- Job: the key on a robot vacuum's deck that sends it back to its station. It also shows a status light.
- Datum: middle of the key's place, on top of a 2 mm shelf; y runs along the key.
- Room: 20.5 mm wide, 51.9 mm long. The neighbouring deck lies at z = 5.5.
- Shelf: 4.8 mm holes at y = 20, 3.5 and -20, and a 2.2 mm light hole at y = -2.5.
- Switch: under y = 3.5, the top of its silicone button at z = -2.9. It needs 1.6 N and closes after 1.0 of its 1.5 mm.
- Light guide at y = -2.5: neck 4.4 mm, with a 6.4 mm flange that starts 1.7 mm below its top.
- A thumb may press anywhere, also on an end.
- Indoor use; 100,000 a year.

A thumb on one end will tip a key this long, so the shape has to work tipped as well as level. The key is a shallow ABS cap, 19.9 × 51.2 mm, injection moulded, with a 1.7 mm top.

A 2.8 mm stem stands over the switch and reaches 0.15 mm past the button's free height, so there is no dead travel. Two short ribs, 6 mm to either side of the stem, land on the shelf after 1.5 mm. Since the button starts 0.15 mm down, the switch closes after 0.85 mm, before they touch. The button also ends its travel 0.15 mm before the ribs land, so it must give a little.

Two 4.6 mm bosses run in the shelf's outer holes with 0.2 mm of play. They are bored from below for flanged screws, whose heads stop the key on its way up. The light guide's neck sits in a 4.5 mm hole, and its flange lies against the underside of the top. The top stands 0.2 mm above the deck, so a finger finds it, and its edge has a 0.25 mm chamfer.

The model, in build123d:

```python
"""Dock key. x and y start at the brief's datum, but z at the floor under the robot: the shelf's top lies at z = 86.5."""

import math
from build123d import *

DRAFT = 0.6
SIDES = (1, -1)  # towards the key's two ends
SMALL_PILOT = 1.7
SMALL_BOSS = 4.6
DECK = 92
LEDGE, LEDGE_TOP = 84.5, 86.5  # the shelf's underside and top
STRIP_W = 19.9
STRIP_L = 51.2
STRIP_YS = (-135.4, -83.8)  # middles of the robot's two keys; these and LENS_Y count y from its drive axle, and the other way round
STRIP_BOSS, STRIP_RIM, KEY_OFFSET, KEY_TRAVEL, KEY_PRELOAD, LENS_Y = 20, 89.1, 3.5, 1.5, 0.15, -81.3
KEY_BOARD_Z = 77
BOARD_T = 1.6


def rect(x0, x1, y0, y1, r=0):
    with BuildSketch() as sketch:
        with Locations(((x0 + x1) / 2, (y0 + y1) / 2)):
            RectangleRounded(abs(x1 - x0), abs(y1 - y0), r) if r else Rectangle(abs(x1 - x0), abs(y1 - y0))
    return sketch.sketch


def centred(w, h, r=0, at=(0, 0)):
    return rect(at[0] - w / 2, at[0] + w / 2, at[1] - h / 2, at[1] + h / 2, r)


def discs(d, *centres, bore=0):
    with BuildSketch() as sketch:
        with Locations(*centres or [(0, 0)]):
            Circle(d / 2)
            if bore:
                Circle(bore / 2, mode=Mode.SUBTRACT)
    return sketch.sketch


def both(shape):
    with BuildSketch() as sketch:
        add(shape)
        mirror(about=Plane.YZ)
    return sketch.sketch


def plane_at(along, at):
    """Sketch planes: (x, y) across Z, (y, z) across X, (x, z) across Y."""
    return {"Z": Plane.XY.offset(at), "X": Plane.YZ.offset(at), "Y": Plane.XZ.offset(-at)}[along]


def prism(shape, start, end, draft=DRAFT, along="Z"):
    """The sketch at its full size at start, drawn along an axis to end and narrowing by the draft."""
    way = Vector(*[float(along == axis) for axis in "XYZ"]) * math.copysign(1, end - start)
    with BuildPart() as body:
        extrude(plane_at(along, start) * shape, abs(end - start), dir=way)
    solids = body.solids()
    if draft:
        neutral = Plane(plane_at(along, start).origin, z_dir=way)
        solids = [s.draft([f for f in s.faces() if abs(f.normal_at().dot(way)) < 0.5], neutral, draft) for s in solids]
    return Part(Compound(solids).wrapped)


def pad(shape, start, end, draft=DRAFT, along="Z"):
    add(prism(shape, start, end, draft, along))


def pocket(shape, start, end, draft=DRAFT, along="Z"):
    add(prism(shape, start, end, draft, along), mode=Mode.SUBTRACT)


def hole(shape, start, end, along="Z"):
    """Pin holes, seats and openings in thin walls: no draft."""
    pocket(shape, start, end, 0, along)


def block(shape, start, end, along="Z"):
    pad(shape, start, end, 0, along)


def underside_bosses(centres, top):
    """Bosses that pass through the shelf and take a flanged screw from below."""
    pad(discs(SMALL_BOSS, *centres), top, LEDGE, 0.5)
    hole(discs(SMALL_PILOT, *centres), LEDGE, LEDGE + 6.4)


lens = True

top, stem = DECK + 0.2, (0, KEY_OFFSET * lens)
with BuildPart() as strip:
    pad(centred(STRIP_W, STRIP_L, 0.6), STRIP_RIM, top)
    chamfer(strip.edges().group_by(Axis.Z)[-1], 0.25)
    pocket(centred(STRIP_W - 2.6, STRIP_L - 2.6), STRIP_RIM, top - 1.7)
    underside_bosses([(0, s * STRIP_BOSS) for s in SIDES], top - 1.7)
    block(both(centred(1.1, 5, 0, (6, stem[1]))), top - 1.7, LEDGE_TOP + KEY_TRAVEL)
    pad(discs(2.8, stem), top - 1.7, KEY_BOARD_Z + BOARD_T + 5 - KEY_PRELOAD)
    if lens:
        hole(discs(4.5, (0, STRIP_YS[1] - LENS_Y)), STRIP_RIM, top)

result = strip.part
```
